A tow tractor has a sprung castor under each front corner that should hang just clear of the floor. As the drive tyre wears, the corner sinks. Packing between castor and chassis sets the gap.
- Chassis bracket: flat underside, 157 mm above the floor with a new tyre.
- Castor: 147 mm from its top plate to the bottom of its wheel. The plate is 66 mm square with 8 mm corner radii and takes four M6 screws on a 50 mm square.
- Gap to the floor: 4 mm when new, never under 2 mm.
- The castor sinks 1.24 mm for each millimetre of tread worn; allow for 4.8 mm of wear.
- A mechanic adjusts it without measuring or new parts.
- Load: up to 1,500 N, pressing. Indoor floor dirt.
- 30 vehicles a year, two castors each.

A new vehicle needs 157 - 147 - 4 = 6 mm of packing. The gap may shrink by 2 mm before it must be restored, so the packing is three equal sheets of 2 mm. One comes out after 2/1.24 = 1.6 mm of wear, and three cover the full 4.8 mm. The mechanic only has to count.

The outline repeats the castor's plate, 66 mm square with 8 mm corners, so nothing sticks out and the screws clamp over the whole face. Four closed 6.6 mm holes keep a loose sheet from slipping out. The price is that the screws must come out for a change.

Pressure is negligible: 1,500 N over some 4,200 mm² is 0.4 MPa. Galvanised sheet is bought at this thickness and needs no coat, which would add to the stack. It is laser-cut, then tumbled to take off the burr that would hold the sheets apart.

The model, in build123d:

```python
"""Castor shim."""

from functools import cache
from build123d import *

def both(points):
    """Points and their twins on the other side of the centre line."""
    return [(side * x, y) for x, y in points for side in ((-1, 1) if x else (1,))]


CLEAR = {3: 3.4, 4: 4.5, 5: 5.5, 6: 6.6, 8: 9, 10: 11, 12: 13.5}  # clearance holes, ISO 273 medium
SHIM_T = 2
CASTOR_PLATE = 66
CASTOR_SCREWS = both([(25, -25), (25, 25)])


def holes(d, points):
    """Round holes in the open sketch."""
    with Locations(*points):
        Circle(d / 2, mode=Mode.SUBTRACT)


@cache
def make_castor_shim():
    with BuildPart() as shim:
        with BuildSketch():
            RectangleRounded(CASTOR_PLATE, CASTOR_PLATE, 8)
            holes(CLEAR[6], CASTOR_SCREWS)
        extrude(amount=SHIM_T)
    return shim.part


result = make_castor_shim()
```
